Each hull's main switch and three sockets need a carrier that lies flush in the deck and comes out for service with everything on it. Waves wash over it, and gloved hands work the switch.

Datum is the middle of the deck opening, x forward. The opening is 241 x 121 mm with 16.5 mm corners, in a 3 mm deck. The frame beneath has a window of 206 x 70 mm. A soft sponge gasket lies in a groove from 3.5 to 12.5 mm outside that window. Threads M4 are at x = -100, 0 and 100, y = ±53.5.

To be carried, with nut sizes across flats: main switch M32 (41 mm), charging socket M20 (26 mm), signal socket M16 (22 mm), power socket M20 (26 mm). The nuts sit below, inside the window. Eight a year.

To lie flush, the panel has to be as thick as the deck: 3 mm. At that thickness a plastic plate would bow between screws 100 mm apart as the gasket pushes up. Aluminium is some thirty times stiffer, so I use 5052 sheet, cut by laser with all its holes and powder coated.

The outline is 240 x 120 mm with 16 mm corners, which leaves 0.5 mm all round. Six 4.5 mm holes match the threads. They lie outside the gasket, so the screws need no seals.

The four fittings stand in one row, because the window is only 70 mm wide. Their holes are at x = -75, -10, 45 and 85, each 0.5 mm larger than its thread. The end positions follow from the nuts: the switch's nut clears the window's end by about 4 mm, the power socket's by 3 mm.

The part in build123d (millimetres):

```python
"""Switch panel. Main switch and sockets are nutted on it at the bench. Six screws free it, and it lifts out on the bights of their leads."""

from build123d import *

CUT = Mode.SUBTRACT
CLEAR = {3: 3.4, 4: 4.5, 5: 5.5, 6: 6.6, 8: 9}
WALL = 3
SWITCH_X, CHARGE_X, SOCKET_X = 725, 790, (845, 885)  # main switch, charging socket, signal and power plug
GLAND_D = 16
POWER_D = 20
HOSE_GLAND_D = 25
SWITCH_D = 32
LID_R = 16
PANEL_HATCH = (800, 264, 144, 29, 37, [(x, y) for x in (-100, 0, 100) for y in (-53.5, 53.5)])  # the frame under each deck's switch panel
PANEL_T = WALL
PANEL_LAP = 12


def port_hole(thread):
    """For a fitting's thread."""
    return thread if thread == HOSE_GLAND_D else thread + 0.5


def panel_outline(grow=0):
    with BuildSketch() as edge:
        RectangleRounded(*[size - 2 * PANEL_LAP + 2 * grow for size in PANEL_HATCH[1:3]], LID_R + grow)
    return edge.sketch


with BuildPart() as part:
    with BuildSketch():
        add(panel_outline())
        with Locations(PANEL_HATCH[5]):
            Circle(CLEAR[4] / 2, mode=CUT)
        for x, size in zip((SWITCH_X, CHARGE_X, *SOCKET_X), (SWITCH_D, POWER_D, GLAND_D, POWER_D)):
            with Locations((x - PANEL_HATCH[0], 0)):
                Circle(port_hole(size) / 2, mode=CUT)
    extrude(amount=PANEL_T)

result = part.part
```
